A pool robot drives and climbs on two endless tracks, and this is one of them. Take z outward from the face of the fixed guard beside it, in mm.

- Two wheels, axes fixed 293 apart, rim radius 60.5, z 2.5 to 37. There is no tensioner; each run should pull 20 to 30 N at rest.
- Each wheel has 20 drive ribs, 3.6 wide, at z 2.5 to 11. They end at the rim's radius, with pockets 4.7 deep between them.
- Between the wheels, fixed shelves 57 from the axle line back both runs.
- Room: z 0 to 45, and 11 outside the rims.
- The rear wheel drives with 5.3 N m at most.
- It must grip wet tile and liner without marking them, in chlorinated water with grit.
- Two per robot, 60,000 a year.

With fixed axles the belt's own stretch has to give the tension. TPU does that, and it grips and resists grit. It has to be a polyether grade, since polyester grades break down in water. It is moulded as a closed loop, so there is no joint to fail.

The loop is made for centres of 289.2 mm. On the wheels it grows by 7.6 mm in 971, or 0.8%. With a 42 × 4 mm belt and a modulus near 20 MPa, that gives about 26 N in each run. That is the pull when new: TPU relaxes under a lasting stretch, and a loss of more than 23% would leave less than 20 N. So the pull must be measured again after some weeks on the wheels in water, before the loop's length is settled.

Friction alone won't carry the drive: 5.3 N m at 62.5 mm is 85 N. So 50 inner teeth run in the wheels' pockets with over 2 mm of play. Even if one tooth took it all, its 13 × 8.5 mm root would see 0.8 MPa in shear. The teeth are 3.5 mm high, so their tips just reach the shelves and the runs can't sag inward.

Outside are 48 cross lugs, 4 mm high, tapering from 8.3 to 3.5 mm.

The model, in CadQuery:

```python
"""Track. Its inboard edge lies on z = 0, 1 mm out from the guard's face; X points rearward from midway between the axles."""

import math
import cadquery as cq

WHEELBASE = 293
WHEEL_R = 60.5
TRACK_WIDTH = 42
BELT = 4
TRACK_SPAN = WHEELBASE - 3.8  # as moulded; the wheels stretch it to some 25 N in each run
TRACK_PITCH_R = WHEEL_R + BELT / 2
LUGS, LUG_HEIGHT, LUG_BASE, LUG_TIP = 48, 4, 9, 3.5
TRACK_TEETH, TOOTH_HEIGHT, TOOTH_BASE, TOOTH_TIP, TOOTH_Z = 50, 3.5, 13, 11.8, (1, 9.5)  # inside the track, at the pitch of the wheel's ribs


def polar(radius, angle, centre=(0, 0)):
    return (centre[0] + radius * math.cos(math.radians(angle)), centre[1] + radius * math.sin(math.radians(angle)))


def track_place(run):
    """Where the belt's inner face lies, run along it from its rearmost point; +X points out of the loop."""
    bend = math.pi * TRACK_PITCH_R
    half, run = divmod(run, bend + TRACK_SPAN)
    if run < bend / 2:
        centre, angle = TRACK_SPAN / 2, math.degrees(run / TRACK_PITCH_R)
    elif run < bend / 2 + TRACK_SPAN:
        centre, angle = TRACK_SPAN / 2 - (run - bend / 2), 90
    else:
        centre, angle = -TRACK_SPAN / 2, math.degrees((run - TRACK_SPAN) / TRACK_PITCH_R)
    x, y = polar(WHEEL_R, angle, (centre, 0))
    return cq.Location((0, 0, 0), (0, 0, 1), 180 * half) * cq.Location((x, y, 0), (0, 0, 1), angle)


def make_track():
    loop = 2 * (math.pi * TRACK_PITCH_R + TRACK_SPAN)
    base_start, base_end = 0.1, TRACK_WIDTH - 0.1
    tip_start, tip_end = 2.5, TRACK_WIDTH - 6
    lug = (
        cq.Workplane("YZ")
        .workplane(offset=BELT - 0.6)
        .moveTo(0, (base_start + base_end) / 2)
        .rect(LUG_BASE, base_end - base_start)
        .workplane(offset=LUG_HEIGHT + 0.6)
        .moveTo(0, (tip_start + tip_end) / 2)
        .rect(LUG_TIP, tip_end - tip_start)
        .loft(ruled=True)
        .val()
    )
    tooth = (
        cq.Workplane("XY")
        .workplane(offset=TOOTH_Z[0])
        .polyline([(0.3, -TOOTH_BASE / 2), (0.3, TOOTH_BASE / 2), (-TOOTH_HEIGHT, TOOTH_TIP / 2), (-TOOTH_HEIGHT, -TOOTH_TIP / 2)])
        .close()
        .extrude(TOOTH_Z[1] - TOOTH_Z[0])
        .val()
    )
    lugs = [lug.moved(track_place(k * loop / LUGS)) for k in range(LUGS)]
    teeth = [tooth.moved(track_place((k + 0.5) * loop / TRACK_TEETH)) for k in range(TRACK_TEETH)]
    return (
        cq.Workplane("XY")
        .slot2D(TRACK_SPAN + 2 * (WHEEL_R + BELT), 2 * (WHEEL_R + BELT))
        .extrude(TRACK_WIDTH)
        .cut(cq.Workplane("XY").slot2D(TRACK_SPAN + 2 * WHEEL_R, 2 * WHEEL_R).extrude(TRACK_WIDTH))
        .union(cq.Workplane("XY").newObject(lugs))
        .union(cq.Workplane("XY").newObject(teeth))
    )


result = make_track()
```
